- Removable end panel of a machine cabinet, with an opening for a niche that holds the air service unit.
- Datum: lower left inner corner of the frame opening, seen from outside.
- Frame opening: 630 wide, 700 high, between 50 mm tubes. The panel's face must lie flush with them.
- Corner tabs: 45 along each tube, their front 1.5 behind the frame's face, with an M5 thread 20 from both tubes.
- Niche: a sheet box 280 wide and 290 high, joined on behind, from x = 27 to 307 and z = 92 to 382. With the service unit it hangs on this panel; the unit weighs 1.1 kg.
- People reach into the niche.
- One a machine, 12 a year.

Tabs 1.5 mm behind the frame's face set the sheet: 1.5 mm DC01 lies flush on them. It is laser cut, bent and powder coated.

The face is 626 x 696, which leaves a 2 mm gap all round. Lips 15 deep on all four sides stiffen it, since the opening removes 280 x 290 from a thin sheet that also carries the niche. Each lip ends 49 mm short of the panel's corners and so clears the 45 mm tabs.

Four 6 mm holes take M5 screws. They are 0.5 wider than usual, so that the panel can be centred in its gap.

The niche's sheets are welded behind the opening, so panel, niche and service unit come off together. The opening's front edge and the panel's corners are broken 0.3 mm for the hands that reach in.

The model, in build123d:

```python
"""Niche panel. The origin is the middle of its outer face: seen from outside, x points left and y up, and z points into the cabinet.
NICHE_X and NICHE_Z are measured from the cabinet's left side and from the floor."""

import math
from build123d import *

X, Y, Z = Vector(1, 0, 0), Vector(0, 1, 0), Vector(0, 0, 1)
CUT, UP = Mode.SUBTRACT, (Align.CENTER, Align.CENTER, Align.MIN)


def span(half, middle=0):
    return middle - half, middle + half


def grid(x, y, z):
    """Every point that the given values, or lists of values, make."""
    xs, ys, zs = (v if isinstance(v, (list, tuple)) else [v] for v in (x, y, z))
    return [(a, b, c) for a in xs for b in ys for c in zs]


CLEAR = {3: 3.4, 4: 4.5, 5: 5.5, 6: 6.6, 8: 9, 10: 11, 12: 13.5}
EDGE_BREAK = 0.3  # on cut edges that a hand meets
WIDTH = 730
FRAME_Z = 128
FRAME_H = 800
TUBE = 50
PANEL_T = 1.5
PANEL_GAP = 2
PANEL_LIP = 15
BAY_H, BAY_Z, CROSS_L = FRAME_H - 2 * TUBE, FRAME_Z + TUBE, WIDTH - 2 * TUBE
BAY_MID = BAY_Z + BAY_H / 2
TAB = 45
TAB_HOLE = 20
NICHE_X = (77, 357)
NICHE_Z = (270, 560)


def block(x, y, z, mode=Mode.ADD):
    with Locations((x[0], y[0], z[0])):
        Box(x[1] - x[0], y[1] - y[0], z[1] - z[0], align=Align.MIN, mode=mode)


def rounds(points, way, d, length, mode=Mode.ADD):
    with Locations(*[Plane(p, z_dir=way) for p in points]):
        Cylinder(d / 2, length, align=UP, mode=mode)


def drilled(points, way, d, depth):
    rounds(points, way, d, depth, CUT)


def plate(outline, thickness, plane=Plane.XY, radius=0, mode=Mode.ADD):
    with BuildSketch(plane) as shape:
        Polygon(*outline, align=None)
        if radius:
            fillet(shape.vertices(), radius)
    extrude(shape.sketch, thickness, dir=plane.z_dir, mode=mode)


def break_edges(across=Axis.Z, sides=(0, -1)):
    """Every edge of those faces of a flat blank."""
    chamfer([edge for side in sides for edge in faces().sort_by(across)[side].edges()], EDGE_BREAK)


def corners(u, v):
    return [(u[0], v[0]), (u[1], v[0]), (u[1], v[1]), (u[0], v[1])]


def flange(middle, out, up, width, leg, t, angle=90, ears=0):
    """A fold of inside radius t. It starts at middle, on the outer face of a flat that runs toward out, and turns toward up; its leg is wider by ears."""
    plane, a = Plane(middle, x_dir=out, z_dir=out.cross(up)), math.radians(angle)
    rim = lambda r, turn, on=0: (r * math.sin(turn) + on * math.cos(turn), 2 * t - r * math.cos(turn) + on * math.sin(turn))
    with BuildSketch(plane) as bend:
        with BuildLine():
            for r in (t, 2 * t):
                ThreePointArc(rim(r, 0), rim(r, a / 2), rim(r, a))
            for turn in (0, a):
                Line(rim(t, turn), rim(2 * t, turn))
        make_face()
    with BuildSketch(plane) as straight:
        Polygon(rim(2 * t, a), rim(2 * t, a, leg), rim(t, a, leg), rim(t, a), align=None)
    extrude(bend.sketch, width / 2, both=True)
    extrude(straight.sketch, width / 2 + ears, both=True)


def panel(opening):
    w, h, t = opening / 2 - PANEL_GAP, BAY_H / 2 - PANEL_GAP, PANEL_T
    plate(corners(span(w), span(h)), t, radius=2)
    break_edges(sides=[0])
    for way in (1, -1):
        block(sorted((way * (w - 3 * t), way * w)), span(h - TAB - 1), (0, t), CUT)
        block(span(w - TAB - 1), sorted((way * (h - 3 * t), way * h)), (0, t), CUT)
        block(sorted((way * (w - 3 * t), way * (w - 2 * t))), span(h - TAB - 4), (0, t))
        block(span(w - TAB - 4), sorted((way * (h - 3 * t), way * (h - 2 * t))), (0, t))
        flange(X * way * (w - 2 * t), X * way, Z, 2 * (h - TAB - 4), PANEL_LIP - 2 * t, t)
        flange(Y * way * (h - 2 * t), Y * way, Z, 2 * (w - TAB - 4), PANEL_LIP - 2 * t, t)
    drilled(panel_screws(opening), Z, CLEAR[5] + 0.5, t)


def panel_screws(width, height=BAY_H):
    return grid(span(width / 2 - TAB_HOLE), span(height / 2 - TAB_HOLE), 0)


with BuildPart() as sheet:
    panel(CROSS_L)
    block([WIDTH / 2 - x for x in reversed(NICHE_X)], [z - BAY_MID for z in NICHE_Z], (0, PANEL_T), CUT)
    chamfer(sheet.edges(Select.LAST).group_by(Axis.Z)[0], EDGE_BREAK)

result = sheet.part
```
